A small humanoid holds a handlebar with a two-part clamp. This is the upper part, between the bar and the wrist's metal link. Heights count from the bar's centre line.

- Bar: 22.2 mm, round and straight. It must not turn or slip in the hand.
- Link: a flat underside, 37 mm up, with two M4 threads 16 mm either side of the bar's centre line, at the middle of the hand's width.
- Lower part: it closes from below on the same two screws. At the bar its outline is 52 mm across the bar and 50 mm along it, and the two should look like one fist.
- Up to 87 N acts between bar and link, from any side.
- The hand is in view and gets knocked. Keep it light, as it hangs at the end of the arm.
- 2,000 a year.

A solid block would be heavy and would sink in the mould, so this is a shell in glass-filled nylon with walls of 2.6 mm, open toward the bar.

The bar lies in round saddles cut into both end walls and into a rib between them. They are bored to 22.0 mm, 0.2 mm under the bar, so the screws squeeze the bar before the two parts meet. At 87 N the three saddles, about 7 mm of wall together, see 87 / (22 x 7) = 0.6 MPa besides the clamping.

Two tubes, 9.2 mm across where they start, run from the parting up to the link. Once the two parts meet, they carry the rest of the screws' force, so the outer walls don't have to. At 16 mm from the bar's centre they just clear it.

The outside starts at 52 x 50 mm, to match the lower part, and narrows by draft and a bevel toward the link. Everything draws one way, even the saddles, since they are open toward the parting.

The model, in CadQuery:

```python
"""Hand block."""

import math
import cadquery as cq

GRIP = 66
MINI_L = 36
MINI_OUT = 4
DRAFT = 0.8
HANDLEBAR, CLAMP_UNDER = 22.2, 0.2  # the usual bicycle handlebar, and how much smaller the clamp's bore is
CLEAR = {2: 2.4, 2.5: 2.9, 3: 3.4, 4: 4.5, 5: 5.5}


def both(spots):
    return [(s * x, y) for x, y in spots for s in (1, -1)]


def drafted(z, way, spots, d, height):
    """Bosses or cored holes that are d across at the height z, and widen from there."""
    cone = cq.Solid.makeCone(
        d / 2, d / 2 + height * math.tan(math.radians(DRAFT)), height, dir=cq.Vector(0, 0, way)
    )
    return (
        cq.Workplane("XY", origin=(0, 0, z))
        .pushPoints(spots)
        .eachpoint(lambda loc: cone.moved(loc), combine=False)
    )


HAND_FACE, HAND_T, HAND_FOOT, HAND_BACK = MINI_L / 2 + MINI_OUT, 5, (-22.5, -29), -23
HAND_MIDDLE = (HAND_FACE + HAND_T + HAND_BACK) / 2
HAND_SCREWS = both([(16, HAND_MIDDLE)])
JAW = (52, 50)
JAW_WALL = 2.6


def jaw(length, bevel):
    """One half of the handlebar clamp: a shell with a saddle in each flank and in its middle rib. The screws draw the halves onto the bar."""
    form = jaw_solid(length, bevel, 0).intersect(
        cq.Workplane("XY").box(200, 200, 300, centered=(True, True, False))
    )
    tubes = drafted(-1, 1, HAND_SCREWS, 9.2, length)
    rib = (
        cq.Workplane("YZ", origin=(-JAW[0] / 2, 0, 0))
        .polyline([
            (HAND_MIDDLE + s * (0.9 + far * 0.5), far * (length + 1) - 1)
            for s, far in ((1, 0), (1, 1), (-1, 1), (-1, 0))
        ])
        .close()
        .extrude(JAW[0])
    )
    bores = drafted(length + 0.5, -1, HAND_SCREWS, CLEAR[4] - 0.2, length + 1.5)
    bar = (
        cq.Workplane("XZ", origin=(0, HAND_MIDDLE, 0))
        .circle((HANDLEBAR - CLAMP_UNDER) / 2)
        .extrude(JAW[1] / 2 + 1, both=True)
    )
    room = jaw_solid(length, bevel, JAW_WALL).cut(tubes).cut(rib).union(bores).union(bar)
    return form.cut(room)


def jaw_solid(length, bevel, inset):
    """A bevelled block from the bar's middle plane, which is z = 0, toward the wrist."""
    lean = math.tan(math.radians(2 * DRAFT))
    sections = [
        cq.Sketch()
        .rect(
            JAW[0] - 2 * (inset + rise * lean + less),
            JAW[1] - 2 * (inset + rise * lean + less / 4),
        )
        .vertices()
        .fillet(5.5 - inset)
        .moved(cq.Location(cq.Vector(0, 0, rise)))
        for rise, less in ((-1, 0), (length - bevel - inset / 2, 0), (length - inset, bevel * 0.5))
    ]
    return (
        cq.Workplane("XY", origin=(0, HAND_MIDDLE, 0))
        .placeSketch(*sections)
        .loft(ruled=True)
        .faces(">Z")
        .edges()
        .fillet(1.4 if inset else 3)
    )


def hand_block():
    return jaw(GRIP + HAND_FOOT[1], 8)


result = hand_block()
```
